A wafer robot's arms hang on a 16 mm shaft that slides through a ball spline nut. This part turns that nut from a belt pulley. Heights count from the spindle housing's underside.

- Spline nut: 31 × 50 mm, from -69 to -19 mm, entered from below. Its 3.5 mm key, 17.5 mm long, stands out 1.5 mm at mid-length. A ring with four M3 screws on a 37 mm circle clamps it.
- Bearings: 25 × 37 mm, inner rings and spacer from 2.5 to 24.5 mm.
- Above: spacer, pulley and flag to 54.5 mm, then a 6 mm M25 × 1 nut. Pulley and flag need a fixed angle to the key.
- Stop pin: 5 mm, 18 mm off the axis, 127° anticlockwise of the key from above, rising from -11 mm. Its 7 mm square head, 10 mm high, meets the stops with a flat face.
- Room: radius 23.5 mm below -11 mm, 15 mm from -10 to 0; top below 63 mm.
- Torque 4 N m.
- ISO class 3 air; 60 a year.

Any error between spline and bearings swings the arms off their axis, so cup and journal are one piece. It is turned from stainless 304, and the 31 mm H7 cup and 25 mm js6 journal are ground in one holding.

- The cup is 44 mm across, 1.5 mm clear of the room limit. Its 6.5 mm wall holds the M3 threads, and the stop pin's hole stands over it.
- It is 49.5 mm deep, so the nut stands 0.5 mm proud and the ring clamps it.
- A groove at its floor, 31.5 mm across and 2 mm wide, lets the grinding wheel run out. Without it the wheel would leave a rounded corner that can hold the nut off its seat.
- The keyway runs out into a 5 mm cross hole, which frees the broach. The key presses with 4 / 0.016 = 250 N on 1.5 × 14 mm, or 12 MPa.
- A 28.5 mm neck gives the lower inner ring a 1.75 mm shoulder. It stands 0.25 mm off the stop pin's square head, which so can't turn past 10°.
- The journal and thread share one diameter, so bearings and pulley slide on from the top.
- A flat 0.5 mm deep, in line with the keyway, sets the angle of pulley and flag.
- The 17 mm bore leaves 0.5 mm round the shaft.

The part in build123d (millimetres):

```python
"""Rotary sleeve. A keyed cup for the spline nut under a ground journal for bearings and pulley, which ends in M25 x 1.

The part's z = 0 is the cup's mouth, 68.5 below the spindle housing's underside.
Constants in _Z and _TOP count from the deck under the robot, 210 below that underside.
"""

from math import cos, radians, sin
from build123d import *

UP = (0, 0, 1)
DOWN = (0, 0, -1)
FRONT = (1, 0, 0)
STANDING = (Align.CENTER, Align.CENTER, Align.MIN)
PITCH = {2: 0.4, 3: 0.5, 4: 0.7, 5: 0.8}
THREAD_DEPTH = {2: 5, 3: 7, 4: 9, 5: 10}
PRESS = 0.02  # pin holes are reamed this much under
REAM_STOCK, DRILL_POINT, LEAD_IN = 0.2, 0.3, 0.5  # the point of a 118 degree drill is 0.3 diameters long
SHOULDER_Z = 210
CAP_GAP = 0.5  # the rings that clamp nut and bearings stay this clear of the pieces they are screwed to
HEAD_ANGLE = -8
SWING_ENDS = (-103, 193)
SWING_RANGE = [end - HEAD_ANGLE for end in SWING_ENDS]
SWING_MIDDLE = sum(SWING_RANGE) / 2
SHAFT_D = 16
SHAFT_FLAT = 0.5
SLEEVE_BEARING = (25, 37, 7)
SPLINE_NUT_D, SPLINE_NUT_L, SPLINE_NUT_Z = 31, 50, 141
KEY_W = 3.5
KEY_SEAT_R = SPLINE_NUT_D / 2 - 2
KEYWAY_R, KEYWAY_L, CHIP_HOLE_D = KEY_SEAT_R + KEY_W + 0.2, 36, 5
HOUSING_H = 24
HOUSING_TOP = SHOULDER_Z + HOUSING_H
SLEEVE_Z, CUP_DEPTH = SPLINE_NUT_Z + CAP_GAP, SPLINE_NUT_L - CAP_GAP
CUP_D, CUP_TOP, SLEEVE_TOP, SLEEVE_SHOULDER_D = 44, 199, 271, 28.5
SLEEVE_BORE = SHAFT_D + 1
THREAD_CHAMFER = 0.7
THREAD_RELIEF = (23.4, 2)
JOURNAL_RELIEF = (24.5, 2)
CUP_RELIEF = (31.5, 2)  # the grinding wheel runs out here, at the cup's floor
SPACER_L = 8
SLEEVE_BEARING_Z = [HOUSING_TOP + CAP_GAP - SLEEVE_BEARING[2] - drop for drop in (SPACER_L + SLEEVE_BEARING[2], 0)]
RETAINER_PCD = 37
DOG_D = 5
DOG_R = 18
DOG_DEPTH = 5.5
DOG_ANGLE = 180 - SWING_MIDDLE
SWING_BELT_W = 12
PULLEY_Z = HOUSING_TOP + CAP_GAP + SPACER_L
PULLEY_H = 21
PULLEY_FACE = SWING_BELT_W + 2
SWING_FLAG_Z = PULLEY_Z + PULLEY_H
SLEEVE_FLAT_Z = PULLEY_Z + PULLEY_FACE


def at(point, way=UP, across=None):
    """A place whose z axis points along way, and whose x axis along across."""
    return Location(Plane(origin=point, x_dir=across, z_dir=way))


def polar(radius, angle):
    return radius * cos(radians(angle)), radius * sin(radians(angle))


def bolt_circle(diameter, start=45, count=4):
    return [polar(diameter / 2, start + 360 * k / count) for k in range(count)]


def middle(span):
    return sum(span) / 2


def extent(span):
    return span[1] - span[0]


def rectangle(u, v, radius=0, mode=Mode.ADD):
    """A rectangle between two limits each way, in the open sketch."""
    with Locations((middle(u), middle(v))):
        if radius:
            RectangleRounded(extent(u), extent(v), radius, mode=mode)
        else:
            Rectangle(extent(u), extent(v), mode=mode)


def drill(points, way, diameter, depth):
    with Locations(*[at(point, way) for point in points]):
        Cylinder(diameter / 2, depth, align=STANDING, mode=Mode.SUBTRACT)


def blind(points, way, diameter, depth):
    """Holes that end in the drill's point."""
    drill(points, way, diameter, depth)
    with Locations(*[at(point, way) * Pos(0, 0, depth) for point in points]):
        Cone(diameter / 2, 0, DRILL_POINT * diameter, align=STANDING, mode=Mode.SUBTRACT)


def tap(points, way, size, depth=None):
    """Blind threads, drilled three pitches deeper."""
    depth = depth or THREAD_DEPTH[size]
    blind(points, way, size - PITCH[size], depth + 3 * PITCH[size])
    drill(points, way, size, depth)


def ream(points, way, diameter, depth):
    """Blind pin holes, drilled 1 deeper."""
    blind(points, way, round(diameter - REAM_STOCK, 1), depth + 1)
    drill(points, way, diameter, depth)


def turn(*profile, mode=Mode.ADD):
    """Revolves a closed outline of (diameter, height) about z, in the open part."""
    with BuildSketch(Plane.XZ) as section:
        with BuildLine():
            Polyline(*[(d / 2, z) for d, z in profile], close=True)
        make_face()
    revolve(section.sketch, Axis.Z, mode=mode)


journal = SLEEVE_BEARING[0]
cup, shoulder, threaded, top = (z - SLEEVE_Z for z in (CUP_TOP, SLEEVE_BEARING_Z[0], SWING_FLAG_Z, SLEEVE_TOP))
with BuildPart() as sleeve:
    turn((SPLINE_NUT_D + 2 * LEAD_IN, 0), (CUP_D, 0), (CUP_D, cup), (SLEEVE_SHOULDER_D, cup), (SLEEVE_SHOULDER_D, shoulder), (journal, shoulder),
         (journal, top - THREAD_CHAMFER), (journal - 2 * THREAD_CHAMFER, top), (SLEEVE_BORE, top), (SLEEVE_BORE, CUP_DEPTH),
         (CUP_RELIEF[0], CUP_DEPTH), (CUP_RELIEF[0], CUP_DEPTH - CUP_RELIEF[1]), (SPLINE_NUT_D, CUP_DEPTH - CUP_RELIEF[1]),
         (SPLINE_NUT_D, LEAD_IN))
    # Run-outs for the grinding wheel and the threading tool
    for (root, width), z in ((JOURNAL_RELIEF, shoulder), (THREAD_RELIEF, threaded - THREAD_RELIEF[1])):
        turn((root, z), (journal, z), (journal, z + width), (root, z + width), mode=Mode.SUBTRACT)
    # Flat for the pulley's set screw and the flag
    with BuildSketch(Plane.XY.offset(SLEEVE_FLAT_Z - SLEEVE_Z)):
        rectangle((journal / 2 - SHAFT_FLAT, journal), (-journal, journal))
    extrude(amount=top, mode=Mode.SUBTRACT)
    tap([(x, y, 0) for x, y in bolt_circle(RETAINER_PCD)], UP, 3)
    # The keyway runs out into a cross hole
    with BuildSketch():
        rectangle((0, KEYWAY_R), (-KEY_W / 2, KEY_W / 2))
    extrude(amount=KEYWAY_L, mode=Mode.SUBTRACT)
    drill([(0, 0, KEYWAY_L)], FRONT, CHIP_HOLE_D, CUP_D)
    ream([(*polar(DOG_R, DOG_ANGLE), cup)], DOWN, DOG_D - PRESS, DOG_DEPTH)

result = sleeve.part
```
